Between shaft and magnets of a ten-pole servo rotor we need a body that seats the magnets accurately and closes their magnetic circuit.

The shaft's seat is 23.04 mm in diameter and passes 11.3 N m, reversing. The magnets are 11.3 mm wide and 29 mm long, with flat undersides, glued on in two rows of ten at 36° pitch. They are 3 mm thick in the middle, and their outer faces must lie on a 41.4 mm circle. A plate is pressed against each end of the rotor and must not squeeze the brittle magnets. Top speed is 4000 rpm and the rotor may reach 140 °C. We build 12,000 rotors a year.

The magnets turn with the core, so the main field in it is steady and solid steel will do; a laminated core would add parts for little gain. S355 bar is turned outside and bored in one chucking, and then ten flats are milled.

The flats are 35.4 mm apart. With 0.04 mm of glue and a 3 mm magnet that comes within 0.1 mm of the 41.4 mm circle. Flats set each magnet's angle, which a round core would leave to a jig. The corners are turned to 37.1 mm.

The 23.00 mm bore is shrunk on with 0.04 mm. That presses at about 105 MPa and holds some 600 N m at a friction of 0.12. Under each flat 6.2 mm of steel remains, more than half a magnet's width, to lead its flux to the neighbours.

The length is 58.4 mm against 58 mm of magnets, so the end plates bear on steel.

The model, in CadQuery:

```python
"""Rotor core. A steel sleeve with a flat for each pole, which seats its magnets within half a degree."""

import math

import cadquery as cq

LEAD_IN = 0.5
STACK_L = 58
CORE_BORE = 23
CORE_FLATS, CORE_D, CORE_L = 35.4, 37.1, STACK_L + 0.4  # the plates bear on the core, not on the magnets
POLES = 10

corner_r = CORE_FLATS / 2 / math.cos(math.pi / POLES)
corners = [
    (corner_r * math.cos(a), corner_r * math.sin(a))
    for a in [(2 * i + 1) * math.pi / POLES for i in range(POLES)]
]
flats = cq.Workplane("XY").polyline(corners).close().extrude(CORE_L)

core = (
    cq.Workplane("XY")
    .circle(CORE_D / 2)
    .circle(CORE_BORE / 2)
    .extrude(CORE_L)
    .edges("%CIRCLE")
    .edges(cq.selectors.RadiusNthSelector(0))
    .chamfer(LEAD_IN)
    .intersect(flats)
)

result = core
```
